A loading door that a moving tray pushes open from inside and a spring shuts, to keep light out. Sizes in mm: x from the door's middle, depth inward from the case's outer face, z from the bench.
- Case opening: 332 wide, top at z = 197, upper corners 6 radius. The door lies flush.
- Hinge axis: depth 8, z = 166.5. Bearing blocks with 4.3 bores have their inner faces at x = ±165.5 and can be fitted after the door.
- The fixed cover below ends at z = 156 and is 3 deep.
- When shut, the door's back rests on a stop at depth 3, z = 193.5 to 195.5, x = -158 to 158.
- The spring hooks on at x = -163, depth 21, z = 162.5, and pulls down with about 1 N. Its lower end is fixed straight below at z = 122, and its pull grows by 0.14 N per mm.
- A 6 mm magnet is glued to the back at x = -160, z = 189.5.
- It must open to 105°. 400 a year.

Panel, hinge pins and spring arm come out of one mould in ABS, which saves fitting small pins to a thin door. Each pin needs a slide in the mould; the 2 mm spring eye is drilled afterwards.

The panel is 330 x 37.5 mm and 3 mm thick, which brings its back to the stop and leaves 1 mm at the sides and top. Its foot is at z = 158.5. As the door opens, the foot's outer edge swings on an 11.3 mm radius, and the cover's inner top edge is 11.6 mm from the axis, so it just passes.

The moulding alone would not keep light out: it leaves a 2.5 mm slit between its foot and the cover, and the 1 mm side gaps above the bearing blocks and the corners of the top gap past the stop's ends have nothing behind them. So a black rubber strip 10 mm wide and 1 mm thick is glued along the back of the foot, notched round the lugs and hanging to z = 153 behind the cover, 3 mm below the cover's top. From about 55° its end at x = -163 swings into the spring, so the hanging part is slit at x = -157, to let that end bend aside. The other gaps are for the case to cover: its designer is asked for a strip of the same rubber, 1 mm thick, on the inside at each side, from the block up to z = 200, reaching in to x = ±164 behind the door's edge and, above z = 194, to the stop's ends. Beside each block 0.5 mm stays open for the foot to swing through; a reading with a lamp at the door must show whether that is dark enough.

The pins are 4 mm across and reach 6.5 mm into the blocks. The lugs alone would let the door drift 1.3 mm sideways, but its edges clear the blocks by only 0.5 mm, so the foot could catch on a block and stop the tray. Each pin therefore has a collar 6 mm across, out to x = ±165.2, which leaves 0.3 mm of drift.

The lugs that carry them are 2.4 mm thick, less than the panel, to limit sink marks, and have 1° of draft. That is still 80% of the panel's thickness, against the usual 60% at most, so marks may show on the outer face; 1.8 mm would keep to the rule.

The spring pulls 13 mm behind the axis: about 13 N·mm to hold the door shut, against roughly 2.7 N·mm from the weight of the panel and its rubber strip hanging outside the axis. From about 75° the foot runs into the spring and bows it inward, with the end of the rubber strip between them. At 105° the spring is then 21 mm longer and pulls with about 4 N some 12 mm behind the axis: nearly 50 N·mm to close, against about 3 N·mm from the weight.

The part in FreeCAD (millimetres):

```python
"""Flap. z = 0 is the back of the panel, +z outward."""

import FreeCAD as App
import Part
from FreeCAD import Vector
import math

WIDTH = 500
SIDE = WIDTH / 2
GAP = 1
DOOR_X = 244
DOOR_W = 332
DOOR_Z1 = 197
DOOR_R = 6
DOOR_T = 3
FLAP_FOOT = 158.5
FLAP_Y, FLAP_Z, FLAP_PIN = -242, 166.5, 4
COLLAR_D, COLLAR_END = 6, 165.2  # ends 0.3 short of the bearing blocks
FLAP_EYE = (DOOR_X - DOOR_W / 2 + 3, -229, 162.5)
X = Vector(1, 0, 0)
Z = Vector(0, 0, 1)


def door_outline(z0, z1, level, inset):
    """A door's outline in its own plane: x from its middle, y the height in the product."""
    half = DOOR_W / 2 - GAP
    low, high = 1.5, DOOR_R - GAP
    corners = (
        (half - high, z1 - high, high, 0),
        (-half + high, z1 - high, high, 90),
        (-half + low, z0 + low, low, 180),
        (half - low, z0 + low, low, 270),
    )
    arcs = [Part.makeCircle(r - inset, Vector(x, y, level), Z, a, a + 90) for x, y, r, a in corners]
    edges = []
    for i, arc in enumerate(arcs):
        following = arcs[(i + 1) % 4]
        edges += [arc, Part.makeLine(arc.Vertexes[-1].Point, following.Vertexes[0].Point)]
    return Part.Wire(edges)


def tapered_lug(x, depth, height):
    """A lug from the back of the panel down to -depth, each side drawn in by 1 degree."""
    inset = depth * math.tan(math.radians(1))
    x0, x1 = x - 1.2, x + 1.2
    y0, y1 = FLAP_FOOT + 0.5, FLAP_FOOT + 0.5 + height
    wedge = Part.makeWedge(x0, 0, y0, y0 + inset, x0 + inset,
                           x1, depth, y1, y1 - inset, x1 - inset)
    wedge.rotate(Vector(0, 0, 0), X, -90)
    return wedge


DOOR_BACK = DOOR_T - SIDE

axis, eye, lug = DOOR_BACK - FLAP_Y, DOOR_BACK - FLAP_EYE[1], DOOR_X - FLAP_EYE[0]

# a black rubber strip, glued along the back of the foot, covers the slit above the cover
panel = Part.makeLoft([
    door_outline(FLAP_FOOT, DOOR_Z1 - GAP, 0, 0),
    door_outline(FLAP_FOOT, DOOR_Z1 - GAP, DOOR_T, DOOR_T * math.tan(math.radians(1.5))),
], True, True)

# pivot lugs and spring arm
lugs = [tapered_lug(x, depth, height)
        for x, depth, height in ((-lug, 3 - eye, 7), (-lug, 3.5 - axis, 14), (lug, 3.5 - axis, 14))]

pins = [Part.makeCylinder(FLAP_PIN / 2, 9, Vector(side * lug, FLAP_Z, axis), X * side) for side in (1, -1)]

# collars keep the door's edges off the bearing blocks
collars = [Part.makeCylinder(COLLAR_D / 2, COLLAR_END - lug, Vector(side * lug, FLAP_Z, axis), X * side) for side in (1, -1)]

flap = panel.multiFuse(lugs + pins + collars).removeSplitter()
flap = flap.cut(Part.makeCylinder(1, 4, Vector(-lug - 2, FLAP_EYE[2], eye), X))

result = flap
Part.show(result)
```
